At a robot's elbow a hose full of leads must be guided past the joint. A two-part clamp does this, and this half carries the hose. Datum: the elbow stem's axis is x, y and z are square to it, and x = 0 lies on the joint's axis.

- The stem is a plain painted cylinder of 100 mm diameter from x = 83 to 115. It can't be drilled.
- The hose is 25 mm in diameter and runs parallel to the stem at y = 71.5, z = 22. It must slide and twist a little as the arm moves.
- The other half lies below z = -0.5. Its 2.9 mm tapping screws come up at x = 99, y = -65 and y = 54.5, and end at z = 7.5.
- Taking the clamp off the arm must not mean pulling the hose out.
- 300 a year.

If the hose is to stay put when the clamp comes off, its eye can't be split between the halves. This half therefore carries a closed ring, 26 mm inside and 33 mm outside; the hose is threaded through once. The 0.5 mm of play all round lets it slide and twist.

A half hoop 5 mm thick fits the 100 mm stem. It is 28 mm wide, from x = 85 to 113, and so stays on the cylinder. It stops at z = 0.5, which leaves a 1 mm gap for the screws to close on the stem.

Both screws cut their thread in 2.3 mm holes, one in an ear and one in the block that joins eye and hoop. Each has about 7 mm of thread in the nylon.

PA12 powder printing makes hoop, eye and ear in one piece without a mould.

The model, in build123d:

```python
"""Elbow clamp far."""

import functools
import math
from collections import namedtuple
from build123d import *

CUT = Mode.SUBTRACT
PILOT = 2.3  # for 2.9 mm tapping screws


def corners(rows, inset=0.0):
    """A counter-clockwise polygon of (x, y, radius), moved in by inset: for each corner its start, middle, end and signed radius."""
    out = []
    for a, b, c in zip([rows[-1], *rows], rows, [*rows[1:], rows[0]]):
        u, v = Vector(b[0] - a[0], b[1] - a[1]).normalized(), Vector(c[0] - b[0], c[1] - b[1]).normalized()
        turn = math.atan2(u.cross(v).Z, u.dot(v))
        side, inward = math.copysign(1, turn), Vector(-u.Y - v.Y, u.X + v.X).normalized()
        tip = Vector(b[0], b[1]) + inward * (inset / math.cos(turn / 2))
        radius = max(b[2] - side * inset, 0) if len(b) > 2 and b[2] else 0
        leg = radius * math.tan(abs(turn) / 2)
        out.append((tip - u * leg, tip + inward * (side * radius * (1 / math.cos(turn / 2) - 1)), tip + v * leg, side * radius))
    return out


def outline(rows, inset=0.0):
    """The face inside a polygon with rounded corners."""
    bends, edges = corners(rows, inset), []
    for (start, middle, end, radius), after in zip(bends, [*bends[1:], bends[0]]):
        if radius:
            edges.append(Edge.make_three_point_arc(start, middle, end))
        if (after[0] - end).length > 1e-4:
            edges.append(Edge.make_line(end, after[0]))
    return Face(Wire(edges))


def oblong(x0, y0, x1, y1, radius=0):
    return [(x0, y0, radius), (x1, y0, radius), (x1, y1, radius), (x0, y1, radius)]


def turned(rows, inset=0.0):
    """The solid of revolution about Z of a counter-clockwise profile of (r, z) or (r, z, corner radius)."""
    return Solid.revolve(Plane.XZ * outline(rows, inset), 360, Axis.Z)


def prism(rows, low, high, plane=Plane.XY, inset=0.0):
    """An outline, drawn from low to high along the plane's normal."""
    return Solid.extrude(plane.offset(low) * outline(rows, inset), plane.z_dir * (high - low))


def rod(d, low, high, at=(0, 0), plane=Plane.XY):
    return Solid.make_cylinder(d / 2, high - low, Plane(plane.from_local_coords((*at, low)), plane.x_dir, plane.z_dir))


def rods(d, low, high, points, plane=Plane.XY):
    return [rod(d, low, high, p, plane) for p in points]


def slab(x0, x1, y0, y1, z0, z1):
    return Solid.make_box(x1 - x0, y1 - y0, z1 - z0, Plane((x0, y0, z0)))


Joint = namedtuple("Joint", "size tag od flange body pcd screws m out_z out_d out_pcd out_n out_m out_l pin pin_l way depth stator stack coil rotor cam_pcd cam_l band band_d web case_d brake rear")
Rear = namedtuple("Rear", "name shaft bore tube tube_head tube_bore tube_seat tube_press bearing_name bearing bearing_w hub disc_seat flats ring_seat disc brake_d brake_l pcd brake_m brake_screw cam_m lead_r board")
Drive = namedtuple("Drive", "name d hole wire mouth plug_top bus_in bus_out motor motor_pitch brake winding encoder")  # a board, the height of its sockets and of their plugs, and their places
BIG_DRIVE = Drive(name="Drive board", d=72, hole=16, wire=1.75, mouth=11.7, plug_top=22, bus_in=(-12, 25.5), bus_out=(-13.5, 18.5), motor=(-10.3, -27.3), motor_pitch=3.5, brake=(-27, -6.5), winding=(-25, 6.5), encoder=(10, 28))
BIG_REAR = Rear(name="large", shaft=25, bore=21, tube=20, tube_head=24, tube_bore=16, tube_seat=19, tube_press=0.04, bearing_name="6805", bearing=37, bearing_w=7, hub=27.4, disc_seat=24.5, flats=23.3, ring_seat=23,
                disc=46, brake_d=62, brake_l=14, pcd=54, brake_m=3, brake_screw=16, cam_m=3, lead_r=31, board=BIG_DRIVE)
MEDIUM = Joint(size=20, tag="20", od=90, flange=7, body=71, pcd=84, screws=8, m=3, out_z=22, out_d=60, out_pcd=46, out_n=8, out_m=4, out_l=12, pin=4, pin_l=10, way=36, depth=11,
               stator=70, stack=10, coil=5, rotor=40, cam_pcd=33.5, cam_l=20, band=14, band_d=100, web=6, case_d=76, brake="medium", rear=BIG_REAR)
CONDUIT_D, CLAMP_WALL, CLAMP_W, CLAMP_GAP, CLAMP_GRIP, EAR_T, EYE_SHIFT = 25, 5, 28, 1, 5.5, 8, 22
ELBOW_CLAMP = 99
ACROSS = Plane.YZ


def eye_at(half):
    """The conduit's place beside a limb of that half width."""
    return half + (9 if half == MEDIUM.band_d / 2 else 3) + CONDUIT_D / 2, EYE_SHIFT


def clamp_screws(x, half):
    return [(x, -half - CLAMP_WALL - 10), (x, half + CLAMP_WALL - 0.5)]


def with_eye(strap_, x, half):
    """A strap with an ear on one side and the conduit's eye on the other."""
    x0, x1 = x - CLAMP_W / 2, x + CLAMP_W / 2
    with BuildPart() as clamp:
        add(strap_)
        add(prism([(x0, -half - CLAMP_WALL - 19, 7), (x1, -half - CLAMP_WALL - 19, 7), (x1, -half - 2.5), (x0, -half - 2.5)], -EAR_T, EAR_T))
        add(prism(oblong(half + 1, -EAR_T - 3, half + CLAMP_WALL + 5, EYE_SHIFT, 3), x0, x1, ACROSS))
        add(rod(CONDUIT_D + 8, x0, x1, eye_at(half), ACROSS).cut(slab(x0, x1, 0, half + 0.5, -99, 99)))
        add(rod(CONDUIT_D + 1, x0, x1, eye_at(half), ACROSS), mode=CUT)
    return clamp.part


@functools.cache
def elbow_clamp():
    r = MEDIUM.band_d / 2
    return with_eye(ACROSS.location * turned(oblong(r, ELBOW_CLAMP - CLAMP_W / 2, r + CLAMP_WALL, ELBOW_CLAMP + CLAMP_W / 2)), ELBOW_CLAMP, r)


whole = elbow_clamp()
plane = Plane.XY
screws = clamp_screws(ELBOW_CLAMP, MEDIUM.band_d / 2)
near = False

with BuildPart() as half:
    add(whole)
    split(bisect_by=plane.offset(CLAMP_GAP / 2 * (-1 if near else 1)), keep=Keep.BOTTOM if near else Keep.TOP)
    if near:
        add(rods(3.2, -40, 0, screws, plane) + rods(6.4, -80, -CLAMP_GRIP, screws, plane), mode=CUT)
    else:
        add(rods(PILOT, 0, 9.5, screws, plane), mode=CUT)

result = half.part
```
